- Holds a 13 mm motor cable where it leaves a hollow cast arm, just below the elbow joint.
- The way out is a cored, unmachined hole of 66 × 84 mm with 22 mm corner radii, through a 50 mm thick wall.
- Above the bush the cable hangs in a free loop, which bends with every move of the elbow. The bush is the loop's fixed end.
- Pull on the cable: a few newtons, from the loop's weight and spring.
- No room for screws, and no tools reach inside.
- Oil mist, dust and splashed water.
- 300 wanted each year.

A cored hole varies from casting to casting, so the piece has to adapt to it and hold without screws. A block of oil-resistant NBR does both.

It is cut larger than the hole by 1.8 mm on every side: 69.6 × 87.6 mm with 23.8 mm corners. Pushed in, it is squeezed by 3.6 mm each way, 4 to 5%. That takes up the casting's roughness and keeps it in place by friction.

The cable's hole is 13 mm, the cable's own size. The squeeze closes it onto the jacket, which is enough for a few newtons.

The block is 10 mm thick, a fifth of the wall, so it sits wholly inside the hole. With straight sides and one thickness it can be cut by water jet from sheet, with no mould to pay for at 300 a year. A laser would char the edges of rubber this thick. The cable is threaded through before its plug is fitted.

CAD program (FreeCAD, mm):

```python
"""Lower arm bush."""

import FreeCAD as App
import Part
from FreeCAD import Vector

WRIST_CABLE_D = 13

LOWER_WAY = (-33, 33, -42, 42, 22)  # u0, u1, v0, v1, radius
BLOCK_T = 10
OVERSIZE = 1.8  # a side

u0, u1, v0, v1, radius = LOWER_WAY
thickness = BLOCK_T

block = Part.makeBox(
    u1 - u0 + 2 * OVERSIZE,
    v1 - v0 + 2 * OVERSIZE,
    thickness,
    Vector(u0 - OVERSIZE, v0 - OVERSIZE, 0),
)
uprights = [e for e in block.Edges if abs(e.CenterOfMass.z - thickness / 2) < 1e-6]
block = block.makeFillet(radius + OVERSIZE, uprights)

hole = Part.makeCylinder(WRIST_CABLE_D / 2, thickness + 2, Vector(0, 0, -1))

result = block.cut(hole)
Part.show(result)
```
